- Links shoulder and elbow of a robot arm. z runs from the shoulder housing's end face to the elbow.
- Shoulder housing, Ø116: socket Ø96, floor at z = -1, in a Ø109 collar that ends at z = 11. 24 M4 screws come in radially at z = 4, ±5° about every 30°. A 3 mm dowel stands 3 mm out of the floor at radius 45.5, 15°.
- A rubber band on Ø109 covers z = 0 to 18.5.
- Elbow housing, Ø95: face at z = 292, Ø89 collar back to z = 281. A band on Ø89 covers z = 274 to 292.
- A joining piece, Ø81.9, is bonded inside from z = 252.7 to 280.7, with four 3 mm pins at z = 276.7, at 67.5° and every 90°.
- Wires pass through the middle.
- Load: 204 N m, bending or twist.
- Needed: 500 a year.

Both ends are round and coaxial, so the part is turned from 6061-T6 tube. At the shoulder a Ø95.98 spigot enters the socket. Its wall is 8 mm thick, which gives the M4 screws full threads. A radial slot 3.02 mm wide takes the dowel, so the spigot alone centres.

Past the first band the outside narrows quickly from 116 to 95 mm. From there on the wall is mostly 3.5 mm. The weakest section lies under the second band, Ø89 outside and Ø82 inside: 204 N m over its section modulus of 19,300 mm³ gives 11 MPa, so strength is no concern.

The bore is opened to Ø88 from both ends. A Ø80 rib stays in the middle, so these wide cuts reach at most 121 mm deep. At the elbow a Ø82 lap, 28 mm long, leaves 0.1 mm on the diameter for the adhesive and ends on a step that stops the joining piece.

CAD program (build123d, mm):

```python
"""Upper tube."""

import math
from dataclasses import dataclass
from build123d import *

UPPER_ARM = 423  # axis 2 to axis 3
SEAM_RING, COVER_RING = 4.5, 3.5  # widths of the two rings that cover such radial screws at a joint's output; here the band covers them
GAP = SEAM_RING + COVER_RING
COLLAR = 11  # length of the collar round each socket
SOCKET_FLOOR = -1
PIN_D, PIN_LENGTH, PIN_INSET, PIN_FLOAT = 3, 6, 2.5, 0.3  # clocks each spigot by a radial slot, in which it floats so far
LEAD_IN = 0.5
SPIGOT_FIT = 0.02  # H6/h5: a fifth of the radial screws' preload draws the collar down on the spigot, and the rest clamps
PIN_FIT = 0.02  # a dowel's reamed holes are so much tighter on one side, and wider on the other
STRETCH = 0.022
LIMITER = (3.3, 6, 2.5)  # moulded in, it takes a cap screw's load off the plastic: bore, outside, length
CAP_SCREW_INSET = 6.5
FLANGE, FLANGE_PILOT = 9, 2.5
ADAPTER = 3
REAR_PLATE, REAR_PILOT, REAR_LIP = 5, 1.5, 1  # the rear bearing stands on the lip, and is the shaft's solid stop toward the read head
WINDING_GAP = 1  # round the end windings
SEAL = 4  # width of the shaft seals
NOSE_WELL = 1.5
BRAKE = 12
ENCODER_HUB, ENCODER, OUTPUT_ENCODER = 3.2, 1.5, 4  # the motor ring lies under the board, and the output ring over it
READING_GAP = 1.3  # from board to ring: a read head of 0.9, and 0.4 of air
SHIM = 0.5  # under the motor ring; chosen from 0.1 to 1 for each joint, to set that air within 0.05
PILLAR = round(BRAKE + ENCODER_HUB + ENCODER + READING_GAP)
BOARD = 1.6
LINER_PLAY = 0.2
LINER_WALL = 0.65
BRIDGE_ANGLE = 150
TIE_PILLAR_Y = -9.5
PLUG_HEIGHT = 19.5  # of the mated power plugs
PITCH = {2: 0.4, 2.5: 0.45, 3: 0.5, 4: 0.7, 6: 1, 8: 1, 20: 1.5}
COUNTERBORE = {3: (6, 3.2), 4: (7.5, 4.2)}
BEARINGS = {6701: (12, 18, 4), 6702: (15, 21, 4), 6704: (20, 27, 4), 6705: (25, 32, 4),
            6804: (20, 32, 7), 6806: (30, 42, 7), 6808: (40, 52, 7)}


class JointSize:
    """One size of joint. Its z runs from the output to the cap, its x along the branch; they cross at the origin."""

    def __init__(self, **sizes):
        vars(self).update(sizes)
        self.r = self.d / 2
        self.collar = self.gear_d - 1
        self.rubber_bore = round(self.collar * (1 - STRETCH), 1)
        self.reach = self.nose + GAP  # to the shoulder of what it turns
        self.z_output = -self.reach + SOCKET_FLOOR + FLANGE
        self.z_wave = self.z_output + FLANGE_PILOT + 1
        self.z_rollers = self.z_output + self.ring_h
        self.z_hat = self.z_rollers + self.roller_h
        self.z_adapter = self.z_hat + self.hat_h
        self.z_seat = self.z_adapter + ADAPTER
        self.z_stator = self.z_seat + WINDING_GAP + self.winding
        self.z_shoulder = self.z_stator + self.stack
        self.z_plate = self.z_shoulder + self.winding + WINDING_GAP + REAR_PILOT
        self.z_brake = self.z_plate + REAR_PLATE
        self.z_front = self.z_seat - BEARINGS[self.front][2]
        self.z_lip = self.z_brake - REAR_LIP
        self.z_rear = self.z_lip - BEARINGS[self.rear][2]
        self.z_nose = self.z_output + FLANGE_PILOT - SEAL - NOSE_WELL + 0.6
        self.z_encoder = self.z_brake + BRAKE + ENCODER_HUB
        self.z_shim = self.z_encoder - SHIM
        self.z_board = self.z_brake + PILLAR
        self.z_bridge = self.z_board + BOARD + self.spacer
        self.z_plug = self.z_board + BOARD + PLUG_HEIGHT
        self.z_output_ring = self.z_board + BOARD + READING_GAP
        self.z_tube_end = self.z_output_ring + OUTPUT_ENCODER
        self.cap_floor = self.z_brake + self.post + LIMITER[2]
        self.liner_bore = self.tube_bore - LINER_PLAY - 2 * LINER_WALL
        self.seat_r = self.collar / 2 - COUNTERBORE[self.radial_screw[0]][1]
        self.seat_height = COUNTERBORE[self.radial_screw[0]][0]
        self.seat_flat = self.seat_height - 0.5
        self.seat_floor = (GAP - self.seat_height) / 2
        self.pin_r = self.socket / 2 - PIN_INSET
        self.radial_angles = [k * 360 / self.count + shift for k in range(self.count) for shift in self.radial_shifts]
        self.shoulder_d = self.motor_d - self.motor_rim
        self.post_r = self.r - CAP_SCREW_INSET
        self.pillar_angles = (BRIDGE_ANGLE - 60, BRIDGE_ANGLE + 60, math.degrees(math.asin(TIE_PILLAR_Y / self.pillar_r)))
        self.branch_socket = Pos(self.branch, 0, 0) * Rot(0, 90, 0)


LARGE = JointSize(
    name="Large", d=116, nose=62.5, branch=73, blends=(4, 6.5), rim=36, band=18.5,
    cap_edge=65, cap_round=6.5, crown=70.5, cap_flare=22, cap_angles=(45, 135, 225, 315),
    socket=96, count=12, radial_screw=(4, 10), radial_shifts=(-5, 5), pin_angle=15, post=42,
    gear=25, gear_d=110, gear_pcd=102, gear_screw=(4, 35), roller_h=18.7, hat_h=3.3, rated=140, peak=204,
    ring_d=85, ring_h=12, ring_pcd=77, ring_screw=(4, 10), pilot=66, spline_d=62.5, wave_h=9,
    motor_d=85, stack=23, winding=5.5, motor_rim=2.2, stator_bore=63, rotor_bore=51, motor_torque=2.4, motor_rpm=2600, amps=10,
    nose_d=35, nose_tip=32.5, cam_d=37, shaft_bore=29, hub_d=38, front=6808, rear=6808, inner=6804, relief=0, nose_seal=42, front_seal=47,
    tube_d=20, tube_bore=17, plate_screw=(4, 12), plate_screw_r=48.5, wave_sheet=0.6, waves=5, wave_free=1.85, preload=200, shim=(26, 37),
    brake_d=80, brake_pcd=73, brake_screw=(3, 18), brake_torque=2, encoder_d=44.5, head="iC-MU200", head_r=18.4,
    pillar_r=44, pillar_m=3, spacer=22, board_r=48, board_hole=22, bundle=4.2, sink_y=24, sink_screw_y=45.5,
    bore_port=40, branch_port=(34, 3), motor_port=38, brake_port=41, phase_wire="AWG16", onward="J2", fuse=None)
MEDIUM = JointSize(
    name="Medium", d=95, nose=55, branch=58, blends=(5, 10), rim=38.5, band=18,
    cap_edge=69.5, cap_round=8, crown=73.5, cap_flare=12, cap_angles=(45, 135, 225, 315),
    socket=76, count=12, radial_screw=(4, 10), radial_shifts=(0,), pin_angle=6.5, post=50,
    gear=20, gear_d=90, gear_pcd=84, gear_screw=(3, 30), roller_h=17.5, hat_h=3, rated=64, peak=107,
    ring_d=72, ring_h=8.5, ring_pcd=62, ring_screw=(4, 10), pilot=53, spline_d=50, wave_h=8,
    motor_d=70, stack=18, winding=5, motor_rim=2, stator_bore=51, rotor_bore=40, motor_torque=1.25, motor_rpm=4100, amps=8,
    nose_d=25, nose_tip=22.5, cam_d=27, shaft_bore=19.5, hub_d=28, front=6806, rear=6806, inner=6702, relief=0, nose_seal=32, front_seal=37,
    tube_d=15, tube_bore=13, plate_screw=(3, 10), plate_screw_r=39.5, wave_sheet=0.4, waves=5, wave_free=1.85, preload=120, shim=(20, 28),
    brake_d=60, brake_pcd=54, brake_screw=(3, 18), brake_torque=1, encoder_d=34.5, head="iC-MU150", head_r=13.5,
    pillar_r=34, pillar_m=3, spacer=22, board_r=37.7, board_hole=17, bundle=4.2, sink_y=19, sink_screw_y=34.5,
    bore_port=32, branch_port=(25, 5), motor_port=32.5, brake_port=32, phase_wire="AWG16", onward="J1", fuse=None)
UPPER_FLARE = ((23.5, 9), (34, 18))  # from the shoulder socket: place and radius of the two bends
UPPER_LENGTH = UPPER_ARM - LARGE.branch - MEDIUM.branch - MEDIUM.band
TUBE_WALL = 3.5
TUBE_BORED = 120
UPPER_RIB = 80
TUBE_MOUTH = 24  # the wide end keeps its thick wall so far
SLEEVE = 28
SLEEVE_STOP = (1, 3)
NECK_END = COLLAR + 0.3  # where a band's seat begins, from the collar's root
CROSS_PIN, CROSS_PIN_Z, CROSS_PINS = (3, 10), 15.3, 4  # back up the bond, under the band


def spaced(count, shift=0.0):
    return [(k + shift) * 360 / count for k in range(count)]


def section(*corners):
    """Half section of a round piece. A corner is (r, z), (r, z, chamfer) or (r, z, "R", radius)."""
    with BuildSketch(Plane.XZ) as sketch:
        with BuildLine():
            Polyline([c[:2] for c in corners], close=True)
        make_face()
        for c in corners:
            if len(c) > 2:
                vertex = sketch.vertices().sort_by_distance((*c[:2], 0))[0]
                (fillet if c[2] == "R" else chamfer)(vertex, c[-1])
    return sketch.sketch


@dataclass
class Holes:
    """Like holes, each along -z of its place: drilled, reamed or tapped, with a counterbore (d, depth) if sink is given."""
    places: list
    d: float
    depth: float
    kind: str = "drill"
    sink: tuple = None
    through: bool = False

    @property
    def drill(self):
        return {"drill": self.d, "ream": self.d - 0.2, "tap": self.d - PITCH.get(self.d, 0)}[self.kind]

    @property
    def drilled(self):
        return self.depth + (0 if self.through else {"drill": 0, "ream": 0.7, "tap": 2 * PITCH.get(self.d, 0)}[self.kind])


def from_outside(r, angles, z):
    return [Rot(0, 0, a) * Pos(r, 0, z) * Rot(0, 90, 0) for a in angles]


def cut_holes(patterns):
    down = (Align.CENTER, Align.CENTER, Align.MAX)
    for h in patterns:
        with BuildPart(mode=Mode.PRIVATE) as cutter:
            Cylinder(h.d / 2, h.depth, align=down)
            if h.drilled > h.depth:
                Cylinder(h.drill / 2, h.drilled, align=down)
            if h.sink:
                Cylinder(h.sink[0] / 2, h.sink[1], align=down)
        with Locations(*h.places):
            add(cutter.part, mode=Mode.SUBTRACT)


def spigot_threads(j, through=False):
    """Of what enters a socket."""
    m, length = j.radial_screw
    return Holes(from_outside(j.socket / 2, j.radial_angles, GAP / 2), m, length - 1, "tap", through=through)


def pin_slot(j):
    """Centre of its round inner end, width and depth."""
    return j.pin_r - PIN_FLOAT, PIN_D + PIN_FIT, PIN_LENGTH / 2 + 0.3


def cut_pin_slot(j):
    """Open to the spigot's rim: the spigot alone centres, and the pin only clocks."""
    start, width, depth = pin_slot(j)
    with BuildSketch(Plane.XY.offset(SOCKET_FLOOR), mode=Mode.PRIVATE) as slot:
        with PolarLocations(start + PIN_INSET, 1, j.pin_angle):
            SlotCenterToCenter(2 * PIN_INSET, width)
    extrude(slot.sketch, amount=depth, mode=Mode.SUBTRACT)


def spigot_corners(j):
    """What enters a socket."""
    r = (j.socket - SPIGOT_FIT) / 2
    return [(r, SOCKET_FLOOR, LEAD_IN), (r, NECK_END)]


def narrow_end_corners(j, rib, shoulder, way):
    """From a tube's shoulder over the band's seat, and in through the lap and the thin wall as far as the rib."""
    end, lap, bore, stop = j.band - NECK_END, rib + SLEEVE_STOP[0], j.r - TUBE_WALL, SLEEVE + SLEEVE_STOP[1]
    corners = [(j.r, 0, 0.3), (j.collar / 2, 0), (j.collar / 2, end, LEAD_IN), (lap, end, LEAD_IN), (lap, end - SLEEVE), (rib, end - SLEEVE),
               (rib, end - stop), (bore, end - stop), (bore, end - TUBE_BORED), (rib, end - TUBE_BORED)]
    return [(r, shoulder + way * z, *edge) for r, z, *edge in corners]


def cross_pin_holes(r, depth, at=Location()):
    return Holes([at * p for p in from_outside(r, spaced(CROSS_PINS, 0.25), CROSS_PIN_Z)], CROSS_PIN[0], depth, through=True)


def upper_tube_holes():
    far_socket = Pos(0, 0, UPPER_LENGTH + MEDIUM.band) * Rot(180, 0, 0)
    return [spigot_threads(LARGE, through=True), cross_pin_holes(MEDIUM.collar / 2, 4, far_socket)]


def upper_tube_section():
    (top, top_round), (neck, neck_round) = UPPER_FLARE
    bore, rib = MEDIUM.r - TUBE_WALL, UPPER_RIB / 2
    return section((rib, SOCKET_FLOOR, LEAD_IN), *spigot_corners(LARGE), (LARGE.collar / 2, NECK_END, LEAD_IN), (LARGE.collar / 2, LARGE.band),
                   (LARGE.r, LARGE.band, 0.3), (LARGE.r, top, "R", top_round), (MEDIUM.r, neck, "R", neck_round),
                   *narrow_end_corners(MEDIUM, rib, UPPER_LENGTH, 1),
                   (rib, TUBE_BORED), (bore, TUBE_BORED), (bore, TUBE_MOUTH), (rib, TUBE_MOUTH))


with BuildPart() as tube:
    revolve(upper_tube_section(), Axis.Z)
    cut_holes(upper_tube_holes())
    cut_pin_slot(LARGE)

result = tube.part
```
